A hand-pushed carriage rolls along a 400 mm beam made of two rails set back to back, their centres 23 mm apart, and this is one of those rails. From the rail's centre, grooved wheels (24 mm across, 19 at the root of a 90° groove) run above and below with their axles at ±32.5 mm, in a plane 10 mm out from the centre; each end butts on a 3 mm plate, held by two M5 x 12 screws at ±10 mm height, and an adjustable end stop needs an M5 fixing on the outer side, 10 mm above centre. The worst load is 38 N at mid-span and 200 N along the rail at the stop, in splashes of water; 20 rails are made a year.

The wheels need two straight 90° ridges with their apexes 32.5 - 9.5 = 23 mm from the centre. Milling these on 20 rails a year would cost far more than buying them, so I use a catalogue V-rail in 6063, 20 x 40 mm, already anodised against splashes.

Stiffness is ample. Credited with only a tenth of a solid 20 x 40 bar's second moment, 10,700 mm⁴, the rail bends 38 x 400³ / (48 x 70,000 x 10,700) = 0.07 mm at mid-span.

The profile's open slot on the ridge side lies 10 mm above centre, where the end stop is wanted. A slot nut can be set anywhere along it.

Two bores run through the section 20 mm apart. They are tapped M5, 12 mm deep, at each end; the screws enter 9 mm after the plate. The only other work is a square cut at 400 mm.

CAD program (FreeCAD, mm):

```python
"""Beam rail, along z, with the origin at its centre; y is up, and +x is the outer side."""

import math

import FreeCAD as App
import Part
from FreeCAD import Vector

M5 = 5
M5_CORE = 4.2
CELL = 20
SLOT_HALF = [(10.5, 3), (8.2, 3), (8.2, 5.6), (6.7, 5.6), (3.9, 2.8)]  # from the cell's centre: out, across
VOID_QUARTER = [(8.2, 2.8), (6.1, 2.8), (2.8, 6.1)]
RIDGE_H, RIDGE_OUT, RIDGE_R = 23, 2.5, 0.8  # 90 degree ridges: apex from the rail's centre, overhang, tip radius
PROFILE_R, PROFILE_CORNER_R = 0.4, 1
BEAM_L = 400
END_THREAD = 12
BOTH = (-1, 1)
Z = Vector(0, 0, 1)


def rounded_outline(*corners):
    """A polygon from (x, y, corner radius)."""
    points = [Vector(x, y, 0) for x, y, radius in corners]
    arcs = []
    for i, (x, y, radius) in enumerate(corners):
        point = points[i]
        back = (points[i - 1] - point).normalize()
        ahead = (points[(i + 1) % len(points)] - point).normalize()
        half_angle = back.getAngle(ahead) / 2
        tangent = radius / math.tan(half_angle)
        middle = point + (back + ahead).normalize() * (radius / math.sin(half_angle) - radius)
        arcs.append((point + back * tangent, middle, point + ahead * tangent))
    edges = []
    for i, (start, middle, end) in enumerate(arcs):
        edges.append(Part.Arc(start, middle, end).toShape())
        edges.append(Part.LineSegment(end, arcs[(i + 1) % len(arcs)][0]).toShape())
    return Part.Face(Part.Wire(edges))


def slot_section(closed=False):
    """A T-slot that opens toward +x; closed, it is the void behind a plain face."""
    half = SLOT_HALF[2:] if closed else SLOT_HALF
    return rounded_outline(*[(u, v, PROFILE_R) for u, v in half], *[(u, -v, PROFILE_R) for u, v in half[::-1]])


def rail_section():
    """20 x 40 with two V ridges along its +x face."""
    face = CELL / 2
    upper = [(face, CELL - RIDGE_OUT - 0.5, PROFILE_R), (face + RIDGE_OUT, CELL - 0.5, PROFILE_R), (face + RIDGE_OUT, RIDGE_H - RIDGE_OUT, PROFILE_R),
             (face, RIDGE_H, RIDGE_R), (face - (RIDGE_H - CELL), CELL, PROFILE_R), (-face, CELL, PROFILE_CORNER_R)]
    outline = rounded_outline(*upper, *[(u, -v, r) for u, v, r in upper[::-1]])
    void_half = VOID_QUARTER + [(-u, v) for u, v in VOID_QUARTER[::-1]]
    void = rounded_outline(*[(s * u, s * v, PROFILE_R) for s in BOTH for u, v in void_half])
    slot, closed_slot = slot_section(), slot_section(closed=True)
    cuts = [slot.rotated(Vector(), Z, way).translated(Vector(0, v, 0))
            for v, way in ((face, 0), (face, 90), (face, 180), (-face, 180), (-face, 270))]
    cuts.append(closed_slot.translated(Vector(0, -face, 0)))
    cuts.append(void)
    # drill guide groove
    groove = Part.makePlane(0.7, 0.7, Vector(-0.35, -0.35, 0))
    cuts.append(groove.rotated(Vector(), Z, 45).translated(Vector(face, -face, 0)))
    for s in BOTH:
        circle = Part.Circle(Vector(0, s * CELL / 2, 0), Z, M5_CORE / 2)
        cuts.append(Part.Face(Part.Wire(circle.toShape())))
    return outline.cut(cuts)


length = BEAM_L

section = rail_section()
rail = section.translated(Vector(0, 0, -length / 2)).extrude(Vector(0, 0, length))
threads = [Part.makeCylinder(M5 / 2, END_THREAD, Vector(0, v * CELL / 2, s * (length - END_THREAD) / 2 - END_THREAD / 2))
           for v in BOTH for s in BOTH]

result = rail.cut(threads)
Part.show(result)
```
